We need the insulation between copper and steel in the slots of a 200 V servo motor's stator. Each stator has 36 slots, so 216,000 pieces a year.

All radii are from the motor's axis. The stack is 148 long. A slot runs from radius 54.2 to 73 between parallel teeth: 4.97 wide at the inner end, 8.26 at the outer, with 1 mm corner radii there. Its mouth, 2.6 wide, opens inward through lips that end at 54.2. The wires are fed in by hand through this mouth after your part is in place.

A separate strip closes the mouth afterwards. Its legs lie against the inside of your part and reach out to radius 57.55; they must overlap yours by about 3. The copper may reach 140 °C, and everything is varnished in place.

Every tenth of a millimetre here is taken from the copper, yet the film must survive hand winding. I use 0.35 mm class F polyester laminate, sold by the roll, folded to a U and cut to length. That suits 216,000 pieces better than any moulded part.

The U covers the slot's floor and both flanks, with 0.03 mm left for varnish. Its folds have a 1 mm outer radius to follow the slot's corners. At the narrow end it leaves 4.3 mm between its legs.

The legs stop at radius 54.55, just short of the lips, so the mouth stays open for winding. That gives the closing strip's legs exactly 3 mm of overlap, and no straight path from copper to tooth.

The liner is 154 mm long. It stands 3 mm out of the stack at each end, where the wires bend over the steel's edge.

The model, in CadQuery:

```python
"""Slot liner."""

import math
import cadquery as cq

STACK_LENGTH = 148
SLOTS = 36
TOOTH = 4.5
SLOT_IN = 54.2
SLOT_OUT = 73
SLOT_CORNER = 1
FILM = 0.35
CUFF = 3
VARNISH = 0.03


def slope(angle):
    return math.tan(math.radians(angle))


def slot_half(r):
    """Half a slot's width between parallel teeth."""
    return r * slope(180 / SLOTS) - TOOTH / 2 / math.cos(math.pi / SLOTS)


def both_sides(half):
    return [(x, -y) for x, y in half] + half[::-1]


LINER = (SLOT_OUT - VARNISH, SLOT_IN + FILM, VARNISH, SLOT_CORNER, CUFF)


def channel(floor, rim, inset, radius, cuff):
    """A strip of film, folded to a U that follows a slot's flanks; z = 0 is the stack's middle"""
    def face(r, gap, bend):
        return (
            cq.Workplane("XY")
            .polyline(both_sides([(rim, slot_half(rim) - gap), (r, slot_half(r) - gap)]))
            .close()
            .extrude(STACK_LENGTH / 2 + cuff, both=True)
            .faces(">X")
            .edges("|Z")
            .fillet(bend)
        )

    return face(floor, inset, radius).cut(face(floor - FILM, inset + FILM, radius - FILM))


result = channel(*LINER)
```
